Two detachable wing panels of a small UAV, about 0.6 kg each, are stowed in a case above the aircraft's centre section, head to tail. This part holds both near one end; it comes out by hand together with them. 100 a year.

Datum: the centre section's trailing edge (y = 0) and belly (z = 0), in a plane 215 mm from the aircraft's middle.
- Tub floor at z = −88, closed lid at z = 168, end walls at y = −6 and y = 566. Strips inside the tub's rim lean in from both end walls, to y = −1 and y = 563 at z = 65.
- A rail along the rear wall offers a ledge at z = 22, out to y = 18.
- Hook-and-loop pads, about 3 mm thick, hold the part on the floor and on the rail, so that it can't slide along the case.
- The centre section reaches y = 425; its covers rise to z = 19.
- A camera dome, centred at y = 310, z = 3, has a radius of up to 54 within the part's thickness.
- The propeller's blade ends at y = 533, 200 mm from the aircraft's middle.
- Upper panel here: chord 327, depth 44, leading edge at y = 431, belly near z = 144. Its root end, 42 mm further from the aircraft's middle, has a chord of 339.
- Lower panel here: chord 207, depth 26, leading edge at y = 244, belly near z = 84.

Both panels must be held without touching the aircraft below, so the part is a bridge: it spans the centre section, with its rear end on the rail and a 60 mm wide leg on the tub's floor beyond the leading edge. I cut it from 20 mm foam by laser, since the two wing-shaped holes cost nothing extra that way.

The collar slips over the ends of both panels. The lower one narrows toward that end, so its taper seats it; over the upper one's root the foam has to stretch by 12 mm, which is still to be tried. At least 20 mm of foam stays above the upper hole and about 28 mm between the two. The underside is at z = 25, clear of the covers, with an arc of 60 mm radius round the dome. The foam runs from y = −2 to y = 564, so the strips at the rim press 1 mm into each end, and it gives way.

The top ends 0.5 mm under the closed lid, which keeps the collar down. The pads need room of their own: under foam cut to the bare floor and rail they would raise the collar, and the lid would squeeze it by about 2.5 mm. So the leg's foot is at z = −85 and the underside at z = 25, each 3 mm above what it stands on. A window of 70 × 94 mm over the leg lets a hand lift collar and panels together.

The part in build123d (millimetres):

```python
"""Rear collar, at the right (s = 1) of the packed centre section. It stands on the tub's floor and on the rail along the rear wall.

x here is the brief's y, and y is the brief's z. z = 0 is the face toward the aircraft's middle, 205 mm from it; the brief's plane is at z = 10.
"""

import functools
import math
from build123d import *

TAIL = 2.1  # thickness of the trailing edge, with its bond line
CREST = 0.3  # place of the deepest point, as a share of the chord
REFLEX = 3  # the back runs out level with the belly, so that the wing trims without a tail
HEAVY_PLY = 6
FIN_T = 2
JOINT_X = 409
KINK_X = 598
TIP_X = 966
PANEL_X = JOINT_X + FIN_T
AXIS_Z = -11  # the leading edge and the propeller shaft lie this far under the belly
WASHOUT, TWIST_Y = 0.047, 54  # slope of the outer belly, and the line that it turns about
ROOT_ROW = (30, 497, 0, -AXIS_Z, 70, 72, 0, 0)
JOINT_ROW = (JOINT_X, 340, 0, -AXIS_Z, 42, 46, 0, 0)
PANEL_ROW = (PANEL_X, 339, 0, -AXIS_Z, 42, 46, 0, 0)
KINK_ROW = (KINK_X, 258, -29, 9.3, 36, 38, -5, WASHOUT)
TIP_ROW = (TIP_X, 98, -86, 6, 24, 22, -14.5, WASHOUT)
BELLY, BACK = 1, -1
FIREWALL_Y = 445
MOTOR_L = 60
MOUNT_T = 6
MOUNT_Y = FIREWALL_Y + HEAVY_PLY
MOTOR_Y = MOUNT_Y + MOUNT_T
HUB_FOOT = 2
HUB_PLATE = 2
HUB_Y = MOTOR_Y + MOTOR_L + HUB_FOOT
SPINNER_Y = HUB_Y + HUB_PLATE
SPINNER_L = 41
TURRET_AT = (175, 310, 3)
DOME_R = 62
CASE_DEPTH = {-1: 146, 1: 114}
CASE_WALL = 2.2
CASE_EDGE = 30
CASE_GAP = 1
RAIL = 25
RAIL_T = 2
RAIL_FROM_SEAM = 10
STOW_DEPTH = 56
COLLAR_X = 205
COLLAR_T = 20
PANEL_STOW, PANEL_LEVELS = (668, 110), (144, 96)  # the panels lie above the centre section, root over tip, in two foam collars


def on_section(row, side, t):
    """A point (y, z) of the section, from the nose (t = 0) to the end of the curved part."""
    _, front, rear, nose, run, depth, _, _ = row
    if side == BELLY:
        return front - run * t * t, -nose + nose * t * math.sqrt((2 - t * t) * (1 + (1 - t * t) ** 2))
    chord = front - rear
    if t < 0.4:
        turn = t / 0.4 * math.pi / 2
        return front - CREST * chord * (1 - math.cos(turn)), -nose - (depth - nose) * math.sin(turn)
    v = (t - 0.4) / 0.6
    return front - chord * (CREST + (1 - CREST) * v), -TAIL - (depth - TAIL) * (1 - REFLEX * v * v + (REFLEX - 1) * v**3)


@functools.cache
def contour(row, side, wall, steps):
    """Belly or back of one row, from the nose to the trailing edge, lying a wall inside the surface."""
    points = []
    for k in range(steps + 1):
        (y, z), (y0, z0), (y1, z1) = (on_section(row, side, k / steps + e) for e in (0, -1e-4, 1e-4))
        inward = side * wall / math.hypot(y1 - y0, z1 - z0)
        points.append((y - (z1 - z0) * inward, z + (y1 - y0) * inward))
    if side == BELLY:
        points.append((row[2], -wall))
    return [(y, z + row[6] + row[7] * (y - TWIST_Y)) for y, z in points]


@functools.cache
def contour_at(x, side, wall=0, steps=20, panel=None):
    """The same anywhere along the span; the surface is ruled from row to row."""
    x = abs(x)
    if x > JOINT_X + 1 if panel is None else panel:
        a, b = (PANEL_ROW, KINK_ROW) if x < KINK_X else (KINK_ROW, TIP_ROW)
    else:
        a, b, x = ROOT_ROW, JOINT_ROW, max(x, ROOT_ROW[0])
    f = (x - a[0]) / (b[0] - a[0])
    return [(p[0] + f * (q[0] - p[0]), p[1] + f * (q[1] - p[1])) for p, q in zip(contour(a, side, wall, steps), contour(b, side, wall, steps))]


def surface_edges(x, points, side):
    points = [Vector(x, *p) for p in points]
    curved = points[:-1] if side == BELLY else points
    edges = [Edge.make_spline(curved, parameters=list(range(len(curved))))]
    return edges + [Edge.make_line(*points[-2:])] * (side == BELLY)


def aerofoil(x, belly, back):
    """A whole section as one outline."""
    edges = surface_edges(x, belly, BELLY) + surface_edges(x, back, BACK)
    return Wire([*edges, Edge.make_line((x, *belly[-1]), (x, *back[-1]))])


def window(x0, x1, y0, y1, radius=0, mode=Mode.SUBTRACT):
    with Locations(((x0 + x1) / 2, (y0 + y1) / 2)):
        RectangleRounded(x1 - x0, y1 - y0, radius, mode=mode) if radius else Rectangle(x1 - x0, y1 - y0, mode=mode)


def holes(d, places, mode=Mode.SUBTRACT):
    with Locations(*places):
        Circle(d / 2, mode=mode)


def at(origin, z=(0, 0, 1), x=None):
    return Location(Plane(origin, x_dir=x, z_dir=z))


def rib_at(x):
    return at((x, 0, 0), (1, 0, 0), (0, 1, 0))


TUB_FLOOR, LID_FLOOR = STOW_DEPTH + CASE_WALL - CASE_DEPTH[-1], STOW_DEPTH + CASE_DEPTH[1] - CASE_WALL  # in the frame of the packed aircraft


def section_face(x):
    face = Face(aerofoil(0, contour_at(x, BELLY), contour_at(x, BACK)).moved(rib_at(0).inverse()))
    return face if face.normal_at().Z > 0 else -face


STOW_SPAN = (-2, SPINNER_Y + SPINNER_L + 2)  # the foam's length, in the frame of the packed aircraft
COLLAR_LEG = 60
PAD_T = 3  # hook-and-loop pads, under the leg's foot and on the rail
COLLAR_GRIP = (468, 538, 48, 142)
s = 1

(rear, front), face = STOW_SPAN, STOW_DEPTH - CASE_GAP - RAIL_FROM_SEAM - RAIL + RAIL_T + PAD_T
with BuildPart() as collar:
    with BuildSketch():
        window(rear, front, TUB_FLOOR + PAD_T, LID_FLOOR - 0.5, CASE_EDGE, Mode.ADD)
        window(rear, front - COLLAR_LEG, TUB_FLOOR, face)
        window(*COLLAR_GRIP, 12)
        if s > 0:
            holes(2 * DOME_R - 4, [TURRET_AT[1:]])
        for way_round, level in zip((1, -1), PANEL_LEVELS):
            add(section_face(PANEL_STOW[0] - way_round * s * (COLLAR_X + COLLAR_T / 2)).moved(Pos(PANEL_STOW[1], level)), mode=Mode.SUBTRACT)
    extrude(amount=COLLAR_T)

result = collar.part
```
